Design the hollow screw that clamps a flared titrant tube into a valve port. The tube, 2.4 mm outside, runs through it.

Take the valve's outer face as zero.
- Inward: the port is M6 x 1, threaded 7 mm deep, its crests leaving 4.9 mm, with a flat floor at 8.5 mm. On the floor lie a 1 mm washer, the tube's 0.5 mm flare and an O-ring of 2.5 mm bore and 1 mm cord, which is to be squeezed to 0.75 mm.
- Outward: a plastic finger grip is pressed on from outside. Its hub is 11.8 mm across and reaches from 2 to 9 mm. The tube starts to bend at 9.5 mm.

Fingers tighten it with up to 500 N mm. The screw isn't in the liquid, but drips of dilute acid and wipes with ethanol reach it. Each burette has two; plan for 3,000 a year.

A thin hollow screw under finger torque, with acid drips about, points to 316 stainless steel. It is a turned part, with its knurl rolled on the same lathe.

- **Length.** Washer, flare and squeezed ring take 2.25 mm, so the nose ends 6.25 mm inside the valve. The outer end is at 9 mm, 0.5 mm before the tube bends. Together that is 15.25 mm.
- **Bore, 2.5 mm.** The tube slides through with 0.05 mm of play per side.
- **Nose, 4.7 mm.** It passes the thread's crests and covers the whole 4.5 mm O-ring.
- **Thread.** About 4.7 mm of it is in the port. A relief runs out to the head.
- **Head, 8.25 mm across its knurl and 7 long.** It starts 2 mm clear of the valve, so tightening always loads the ring and never jams on the face. The grip keeps a 1.8 mm wall round it, and a 0.5 mm chamfer starts the press fit.

The 4.7 mm relief is the weakest place in torsion: 500 / 18.7 = 27 MPa, which the steel carries easily.

A smooth 8 mm head would slip in the grip. A polypropylene hub, 0.04 mm tight on it, presses at about 2.1 MPa. With a friction of 0.2 over 163 mm², 4 mm from the axis, that holds 0.2 x 2.1 x 163 x 4 = 270 N mm of the 500, and less as the plastic relaxes. So the head has a straight knurl of 0.5 mm pitch, rolled up from 8 mm to 8.25 mm over its crests. In the same 7.96 mm bore its 50 teeth bite 0.145 mm deep over a length of 6.5 mm, which gives 47 mm² of flank. The 500 N mm put 125 N on that, or 2.7 MPa, about a tenth of the stress at which polypropylene yields.

CAD program (OpenSCAD, mm):

```openscad
// Fitting. z = 0 is the nose's end, 6.25 mm inside the valve's outer face, and z runs outward.
// VALVE_HALF, PORT_X, FITTING_X and GRIP_X are measured from the valve's middle.

$fn = 96;

PORT_GAP = 0.75;
VALVE_HALF = 15;
PORT_DEPTH = 8.5;
FLARE_T = 0.5;
WASHER_T = 1;
PORT_X = VALVE_HALF - PORT_DEPTH;
FITTING_X = PORT_X + WASHER_T + FLARE_T + PORT_GAP;
GRIP_X = [17, 24, 32];

FITTING_L = GRIP_X[1] - FITTING_X;
FITTING_HEAD = GRIP_X[0] - FITTING_X;
FITTING_HEAD_D = 8; // before it is knurled
KNURL_PITCH = 0.5;
KNURL_TEETH = 50;
KNURL_D = FITTING_HEAD_D + KNURL_PITCH / 2; // over the crests
FITTING_BORE = 2.5;
FITTING = [
    [0, 0],
    [2.35, 0],
    [2.35, 1.5],
    [3, 2.15],
    [3, FITTING_HEAD - 1.5],
    [2.35, FITTING_HEAD - 1.5],
    [2.35, FITTING_HEAD],
    [KNURL_D / 2, FITTING_HEAD],
    [KNURL_D / 2, FITTING_L - 0.5],
    [KNURL_D / 2 - 0.5, FITTING_L],
    [0, FITTING_L]
];

eps = 0.01;

// The solid of revolution of an (r, z) profile.
module turned(profile) {
    rotate_extrude()
        polygon(profile);
}

// The grooves between the teeth of the head's straight knurl, which bites into the grip.
module knurl_grooves() {
    r = KNURL_D / 2;
    deep = KNURL_PITCH / 2;
    for (k = [0 : KNURL_TEETH - 1])
        rotate([0, 0, k * 360 / KNURL_TEETH])
            translate([0, 0, FITTING_HEAD - eps])
                linear_extrude(height = FITTING_L - FITTING_HEAD + 2 * eps)
                    polygon([[r - deep, 0], [r, -deep], [r + deep, 0], [r, deep]]);
}

module fitting() {
    difference() {
        turned(FITTING);
        translate([0, 0, -eps])
            cylinder(d = FITTING_BORE, h = FITTING_L + 2 * eps);
        knurl_grooves();
    }
}

fitting();
```
